Design the glossy black face of a toy astronaut's head. It closes the front of a white helmet, and any sink mark would show. Take the centre of the joint with the helmet as datum: x across, y rearward, z up, in mm.

- Helmet rim: 40.6 wide outside, top outside at z 17.3 and inside at z 16.1.
- Four helmet tabs reach 2 forward of the joint. Their outer edges lie at |x| 18.15 (z 0.3) and at z 14.0 (|x| 6).
- Two helmet hooks at z 8, 1.1 thick, reach 2.2 forward and catch outward at |x| 13.8.
- A neck pin of 2.75 diameter runs along y at x 0, z 10.9, from y -3.2 to -7.7. The head rocks on it by 6 degrees each way as the toy walks, and by 9 under a child's hand.
- The neck below it needs an open underside up to z -3.
- A child presses it on and can pull it off again.
- Yearly need: 50,000.

Gloss decides this piece. It is black ABS, moulded in a polished cavity, with a wall of 1.7 mm. Behind it stand only ribs, 0.6 mm thick at their free ends, and the thin-walled pivot eye. With their draft, ribs and eye reach at most about 0.81 mm at the root: 0.81 / 1.7 is 48% of the wall, where a glossy ABS face allows about 50%, or 0.85 mm. Ribs of 1.1 mm would have roots of 1.3, or 76%, and an eye wall of 0.9 mm would reach 1.05, or 62%, so sink would show.

The outside is 39.8 mm wide and reaches z 16.3, just inside the helmet's outline. A bead 0.2 mm proud runs round the joint, with a small pip at each side, and a band 0.3 mm proud follows the lower edge.

The eye is 3.0 mm for the 2.75 mm pin, with 0.65 mm of wall at its mouth. Two hooks at z 8 start at |x| 13.2 and so overlap the helmet's by 0.6 mm. Each is tied to the side wall by a rib, and its catch leans 45 degrees, so that a child can pull the visor off. A lean of 25 degrees would be too little to let go: the friction of ABS on ABS is 0.6 or more and tan 25° only 0.47, so the hooks would lock. The helmet's designer is asked for the same 45 degrees on the helmet's catches, so that they bear face to face. One tab at the top bears inside the helmet's rim and completes the location that the helmet's four tabs begin.

The part in CadQuery (millimetres):

```python
"""Visor."""

import math
import cadquery as cq

WALL = 1.2
RIB = 1.0
DRAFT = 1.0
FINE_DRAFT = 0.6  # ribs, bores and slots
SLIP = 0.1  # half of it is the play at each tab, and between a hook's tip and the other hook's notch
GAP = 0.2  # end float
LEAD_IN, FUNNEL = 0.3, 0.6
NECK_FRONT = 5.0
NECK_Z = 71.5
NECK_PIN = 3.0
HEAD_Y, HEAD_Z = -1.8, 60.6
HEAD_CUT, HEAD_PIVOT = -2.8, (0, NECK_Z - HEAD_Z)
VISOR_WALL = 1.7  # polished outside; it hides ribs of up to 0.85 at the root
VISOR = (19.9, 16.3, -14.7, 2.4, VISOR_WALL)  # half width, height, depth, fullness along the depth, wall
HELMET = (20.3, 17.3, 17.5, 5.3, WALL)
HEAD_FULL = 2.35
BEAD_WIDE, BEAD_PROUD = 0.8, 0.2
CHIN_HIGH, CHIN_PROUD = 1.3, 0.3
PIP_D, PIP_LONG, PIP_Z = 1.6, 1.6, 0.3
EYE_WALL = 0.65  # at the mouth of the pivot eye
TAB_WIDE = 1.8
TAB_LONG = 2.0
LATCH_X, LATCH_Z, LATCH_THICK, LATCH_BARB = 13.5, 8.0, 1.4, 0.6  # flat hooks of visor and helmet that snap past each other
LATCH_NOSE, LATCH_LAND, LATCH_RETURN = 2.2, 0.3, 45  # the last is the lean of the catch, in degrees; much less would lock, ABS on ABS
LATCH_NOTCH, HOOK_RIB = 2.8, 0.6  # the hooks, their ties and the visor's tab are ribs this thick at their free ends


def at_y(y):
    """Workplane with (x, z) as seen from the front; it extrudes toward -y."""
    return cq.Workplane("XZ", origin=(0, y, 0))


def side_prism(corners):
    """An outline in (y, z), extruded across the whole width."""
    return cq.Workplane("YZ").polyline(corners).close().extrude(30, both=True)


def latch_prism(corners):
    """An outline in (x, y), extruded through the height of a hook."""
    return cq.Workplane("XY", origin=(0, 0, LATCH_Z - RIB)).polyline(corners).close().extrude(2 * RIB)


def rib(across, up, y, length):
    """A rib that spans the two ranges at its free end at y, and thickens toward -y."""
    grow = 2 * length * math.tan(math.radians(FINE_DRAFT))
    return (
        cq.Workplane("ZX", origin=(0, y - length, 0))
        .center(sum(up) / 2, sum(across) / 2)
        .rect(up[1] - up[0] + grow, across[1] - across[0] + grow)
        .extrude(length, taper=FINE_DRAFT)
    )


def head_section(y, half, high):
    turns = [math.radians(a) for a in range(-90, 270, 10)]
    radii = [(abs(math.cos(t)) ** HEAD_FULL + abs(math.sin(t)) ** HEAD_FULL) ** (-1 / HEAD_FULL) for t in turns]
    points = [(half * r * math.cos(t), high * r * math.sin(t)) for r, t in zip(radii, turns)]
    return at_y(y).spline(points, periodic=True, makeWire=True)


def dome(grow=0.0):
    """Visor as a solid, from the rim to the crown; grow offsets it."""
    half, high, deep, full = VISOR[0] + grow, VISOR[1] + grow, VISOR[2] - grow, VISOR[3]
    sections = []
    for angle in range(0, 90, 6):
        cos, sin = math.cos(math.radians(angle)), math.sin(math.radians(angle))
        reach = (cos**full + sin**full) ** (-1 / full)
        size = reach * cos * (1 - reach * sin * math.tan(math.radians(1.5 * DRAFT)))
        sections.append(head_section(deep * reach * sin, half * size, high * size).val())
    return cq.Workplane(obj=cq.Solid.makeLoft(sections))


def latch():
    """A flat tongue from the inside of the dome to beyond its rim, with a nose and a notch, and its tie to the wall."""
    face, back = -LATCH_BARB / 2, (LATCH_BARB + SLIP) / 2 + LATCH_THICK
    heights = (LATCH_Z - HOOK_RIB / 2, LATCH_Z + HOOK_RIB / 2)
    tongue = rib((LATCH_X + face, LATCH_X + back), heights, LATCH_NOSE, HELMET[2] + LATCH_NOSE)
    nose = latch_prism([
        (LATCH_X + face - GAP, LATCH_LAND),
        (LATCH_X + face + LATCH_BARB + GAP, LATCH_NOSE),
        (LATCH_X + face - GAP, LATCH_NOSE),
    ])
    floor, edge, slope = (LATCH_BARB + SLIP) / 2, face - RIB / 2, math.tan(math.radians(LATCH_RETURN))
    notch = latch_prism([
        (LATCH_X + edge, GAP / 2 - edge * slope),
        (LATCH_X + floor, GAP / 2 - floor * slope),
        (LATCH_X + floor, -LATCH_NOTCH),
        (LATCH_X + edge, -LATCH_NOTCH),
    ])
    tie = rib((LATCH_X + RIB, VISOR[0]), heights, 0, -VISOR[2])
    return tongue.cut(nose).cut(notch).union(tie)


def head_room():
    """How far fittings may reach: into the dome's wall, and past its rim."""
    past_rim = at_y(0).center(0, LATCH_Z).rect(2 * (LATCH_X + 2 * RIB), 2 * RIB).extrude(-LATCH_NOSE)
    return dome(-WALL / 2).union(past_rim)


def visor_skin():
    top, reach = HEAD_CUT + CHIN_HIGH, VISOR[2] - 1
    chin = side_prism([
        (0, top),
        (reach, top + reach * math.tan(math.radians(FINE_DRAFT))),
        (reach, -20),
        (0, -20),
    ]).intersect(dome(CHIN_PROUD))
    bead = head_section(0, VISOR[0] + BEAD_PROUD, VISOR[1] + BEAD_PROUD).extrude(BEAD_WIDE)
    pips = (
        at_y(0)
        .pushPoints([(-VISOR[0], PIP_Z), (VISOR[0], PIP_Z)])
        .circle(PIP_D / 2)
        .extrude(PIP_LONG, taper=10)
    )
    neck_opening = side_prism([
        (1, HEAD_CUT),
        (-20, HEAD_CUT + 21 * math.tan(math.radians(DRAFT))),
        (-20, -20),
        (1, -20),
    ])
    return dome().union(chin).union(bead).union(pips).cut(neck_opening)


def visor_fittings():
    """The pivot eye, the two hooks with their ties, and the top tab, behind the polished dome."""
    eye, crown = -NECK_FRONT - GAP - HEAD_Y, HELMET[1] - HELMET[4]
    mouth = at_y(eye).center(*HEAD_PIVOT)
    boss = mouth.circle(NECK_PIN / 2 + EYE_WALL).extrude(-VISOR[2], taper=-FINE_DRAFT)
    bore = at_y(eye).center(*HEAD_PIVOT).circle(NECK_PIN / 2).extrude(-VISOR[2], taper=FINE_DRAFT)
    lead_in = at_y(eye).center(*HEAD_PIVOT).circle((NECK_PIN + LEAD_IN) / 2).extrude(LEAD_IN, taper=30)

    hook = latch()
    top_rib = rib((-HOOK_RIB / 2, HOOK_RIB / 2), (crown - TAB_WIDE - SLIP / 2, crown), 0, -VISOR[2])
    fittings = (
        boss.cut(bore)
        .cut(lead_in)
        .union(hook)
        .union(hook.mirror("YZ"))
        .union(top_rib)
        .intersect(head_room())
    )

    # its edge bears on the inside of the helmet
    edge = crown - SLIP / 2
    tab = (
        cq.Workplane("YZ")
        .polyline([
            (0, edge - TAB_WIDE),
            (0, edge),
            (TAB_LONG / 2, edge - SLIP),
            (TAB_LONG, edge - FUNNEL),
            (TAB_LONG, edge + SLIP - TAB_WIDE),
        ])
        .close()
        .extrude(HOOK_RIB / 2, both=True)
    )
    return fittings.union(tab)


result = visor_skin().cut(dome(-VISOR_WALL)).union(visor_fittings())
```
